Three nested shafts run through a robot's forearm to its wrist; this is the middle one, passing up to 19 N m at 3,700 rpm. Distances are from its rear end. Outside, on 30 mm: a ball bearing at 1 to 14, a keyed pulley at 14 to 49, needle rollers running directly on the surface at 51 to 63 and 834 to 846, a set collar and ball bearing at 1,064 to 1,093, and a keyed gear at 1,123 to 1,147. Keys are 6 wide and 20 long. Inside turns a 20 mm shaft, driven separately at similar speed. It runs in a needle bearing of 26 x 12 at the rear end and in bushes of 23 x 20, whose places are free, and a 26 x 4 seal closes the front end against gear grease. Ten a year.

Needles run on the outside, so I start from hardened and ground tube, 30 x 4, and saw it to 1,151 mm. The outside is ground to 29.96, to slide through its bearings and hubs.

Held only near its ends, the 20 mm inner shaft would whirl below 2,000 rpm. Two bushes, each seated 265 deep, leave 641 mm between their centres and lift that to about 5,900, as long as the tube itself holds still. Each bush passes a 23.5 mm way and is pressed into a reamed 23 mm seat against a shoulder. The needle bearing and the seal have ground 26 mm seats at the ends.

Under 19 N m the drilled section sees 19,000 / 3,300 = 6 MPa. That allows the weak spot: under each keyseat, 2.4 deep, only about 0.85 mm of wall remains. Low keys, 4 high, keep it from breaking through. The keyseats are centred 31 and 1,135 from the rear end.

The part in build123d (millimetres):

```python
"""A5 drive tube."""

import math
from collections import namedtuple
from build123d import *

FOREARM = 1300
X, Y, Z = Vector(1, 0, 0), Vector(0, 1, 0), Vector(0, 0, 1)


def facing(origin, normal, x_dir=None):
    """A plane that looks along normal."""
    return Plane(origin, x_dir=x_dir or (Y if abs(Vector(normal).X) > 0.9 else X), z_dir=normal)


def up(z, x=0, y=0):
    return facing((x, y, z), Z)


def down(z, x=0, y=0):
    return facing((x, y, z), -Z)


PITCH = {3: 0.5, 4: 0.7, 5: 0.8, 6: 1, 8: 1.25, 10: 1.5, 12: 1.75, 14: 1.5, 16: 2, 24: 3, 40: 1.5}  # M14 and M40 are fine threads
PRESS = 0.02
LEAD_IN = 0.5
Feature = namedtuple("Feature", "kind plane spots d depth through head above outline", defaults=(False, 0, 0, None))


def coned(plane, spots, d, depth):
    """A drilled step that ends in the drill's point, which leads into a smaller hole."""
    return Feature("cone", plane, spots, d, depth, False)


def reamed(plane, spots, d, depth, through=False):
    return Feature("ream", plane, spots, d, depth, through)


def milled(plane, outline, above):
    """All that stands over the plane within the outline is milled away: a list of corners (x, y, radius), or (x, y, diameter)."""
    return Feature("pocket", plane, [], 0, 0, False, 0, above, outline)


def oblong(x0, y0, x1, y1, r=0):
    return [(x0, y0, r), (x1, y0, r), (x1, y1, r), (x0, y1, r)]


Reducer = namedtuple("Reducer", "flange near far spigot body length output core case_bolts output_bolts input ratio")
A4_REDUCER = Reducer(220, 22, 42, 180, 174, 85, 164, 150, (8, 200, 12), (10, 125, 12), 64, 200)
ARM_FRONT = 723
EXTENSION = 200
PULLEY_HUB = 12
PULLEY_SCREW = PULLEY_HUB + 5
OUTER_TUBE = (45, 4.5, -60, 939)
MIDDLE_TUBE = (30, 4, -111, 1040)
TUBE_PLAY = 0.04  # comes off the outside of each tube, which slides through its bearings and hubs
INNER_NEEDLES = (26, 12)
BUSH_DEEP = 265
BUSH_WAY = 23.5
SHAFT_BUSH = (23, 20)
TUBE_SEAL = (26, 20, 4)
TUBE_KEY = (6, 20, 4, 2.4)
A5_PULLEY_AT = -97
A4_PULLEY_AT = -25
APEX = {"A5": -240, "A6": -225}  # where the cones of the bevel gears meet, from the wrist's axis
A4_INPUT_SCREW = -95


def keyseat(wide, long, floor, z):
    return milled(facing((floor, 0, z), X), oblong(-wide / 2, -long / 2, wide / 2, long / 2, wide / 2), 5)


OUTER_KEYS = {"rear": A4_PULLEY_AT - 12, "front": ARM_FRONT + EXTENSION + A4_REDUCER.far + A4_INPUT_SCREW + 3}
MIDDLE_KEYS = {"rear": A5_PULLEY_AT + PULLEY_SCREW, "front": FOREARM + APEX["A5"] - 36}
OUTER_TUBE_CUTS, MIDDLE_TUBE_CUTS = ({f"{end} keyseat": keyseat(*TUBE_KEY[:2], d / 2 - TUBE_KEY[3], u - start) for end, u in places.items()}
                                     for (d, _, start, _), places in ((OUTER_TUBE, OUTER_KEYS), (MIDDLE_TUBE, MIDDLE_KEYS)))


def outline(corners):
    """A face from corners (x, y, radius), or a disc from (x, y, diameter)."""
    if not isinstance(corners, list):
        return Face(Wire.make_circle(corners[2] / 2, Plane((corners[0], corners[1], 0))))
    points, edges, ends = [Vector(*c[:2]) for c in corners], [], []
    for k, p in enumerate(points):
        r = corners[k][2] if len(corners[k]) > 2 else 0
        a, b = (points[k - 1] - p).normalized(), (points[(k + 1) % len(points)] - p).normalized()
        half = math.radians(a.get_angle(b)) / 2
        ends.append((p + a * (r / math.tan(half)), p + (a + b).normalized() * (r / math.sin(half) - r), p + b * (r / math.tan(half))) if r else (p, None, p))
    for k, (start, middle, end) in enumerate(ends):
        if (start - ends[k - 1][2]).length > 1e-6:
            edges.append(Edge.make_line(ends[k - 1][2], start))
        if middle is not None:
            edges.append(Edge.make_three_point_arc(start, middle, end))
    return Face(Wire(edges))


def prism(face, z0, z1, on=Plane.XY):
    return Solid.extrude(on * face.moved(Pos(0, 0, z0)), on.z_dir * (z1 - z0))


def turned(profile, on=Plane.XY):
    """A solid of revolution about the plane's normal, from corners (radius, z)."""
    return on * Solid.revolve(Plane.XZ * outline(profile), 360, Axis.Z)


def rod(d, z0, z1, at=(0, 0), on=Plane.XY, d1=None):
    return turned([(0, z0), (d / 2, z0), ((d1 or d) / 2, z1), (0, z1)], Plane(on.from_local_coords((*at, 0)), on.x_dir, on.z_dir))


def cutters(f):
    """The room that a machined feature leaves."""
    if f.outline:
        return [prism(outline(f.outline), 0, f.above, f.plane)]
    if f.kind == "groove":
        way = Edge.make_three_point_arc(*f.spots) if len(f.spots) == 3 else Edge.make_line(*f.spots)
        return [prism(Face(Wire([way]).offset_2d(f.d / 2)), -f.depth, 1, f.plane)]
    r, past = f.d / 2, 1 if f.through else 0
    wall = [(r, max(f.above, 0.01 if f.head else 1)), (r, -f.depth - past), (0, -f.depth - past)]
    if f.kind == "tap" and not f.through:
        core, floor = r - PITCH[f.d] / 2, -f.depth - 2 * PITCH[f.d]
        wall[-1:] = [(core, -f.depth), (core, floor), (0, floor)]
    elif f.kind == "cone":
        wall[-1] = (0, -f.depth - 0.3 * f.d)
    elif f.kind == "sink":
        wall[:1] = [(f.head / 2, 1), (f.head / 2, 0), (r, r - f.head / 2)]
    elif f.head:
        wall[:1] = [(f.head / 2, f.above), (f.head / 2, 0), (r, 0)]
    elif f.kind == "bore" and not f.through:
        wall[:1] = [(r + LEAD_IN, 1), (r + LEAD_IN, 0), (r, -LEAD_IN)]
    return [turned([(0, wall[0][1]), *wall], Plane(f.plane.from_local_coords((*p, 0)), f.plane.x_dir, f.plane.z_dir)) for p in f.spots]


def machine(cuts):
    """Cuts the features out of the part that is being built."""
    for feature in cuts.values():
        add(cutters(feature), mode=Mode.SUBTRACT, clean=False)


def shaft_profile(d, bore, long):
    """Ground, with a lead-in at both ends."""
    r, lead = d / 2, 1.5
    return [(bore / 2, 0), (r - 0.4, 0), (r, lead), (r, long - lead), (r - 0.4, long), (bore / 2, long)]


def drive_tube(d, wall, start, end, cuts, seats=()):
    with BuildPart() as part:
        add(turned(shaft_profile(d - TUBE_PLAY, d - 2 * wall, end - start) if wall else shaft_profile(d, 0, end - start)))
        for seat in seats:
            add(seat, mode=Mode.SUBTRACT)
        machine(cuts)
    return part.part


MIDDLE_LONG = MIDDLE_TUBE[3] - MIDDLE_TUBE[2]
MIDDLE_SEATS = [(INNER_NEEDLES[0] - PRESS, 0, INNER_NEEDLES[1]), (TUBE_SEAL[0] - PRESS, MIDDLE_LONG - TUBE_SEAL[2], MIDDLE_LONG)]
MIDDLE_BORES = [f for end, (d, z0, z1) in zip((down(0), up(MIDDLE_LONG)), MIDDLE_SEATS)
                for f in (coned(end, [(0, 0)], round(d - 1), z1 - z0), coned(end, [(0, 0)], BUSH_WAY, BUSH_DEEP - SHAFT_BUSH[1]), reamed(end, [(0, 0)], SHAFT_BUSH[0], BUSH_DEEP))]

run_outs = [coned(f.plane, f.spots, f.d - 0.5, f.depth + 0.6) for f in MIDDLE_BORES if f.kind == "ream"]

result = drive_tube(*MIDDLE_TUBE, MIDDLE_TUBE_CUTS, [*(rod(*seat) for seat in MIDDLE_SEATS), *(room for f in MIDDLE_BORES + run_outs for room in cutters(f))])
```
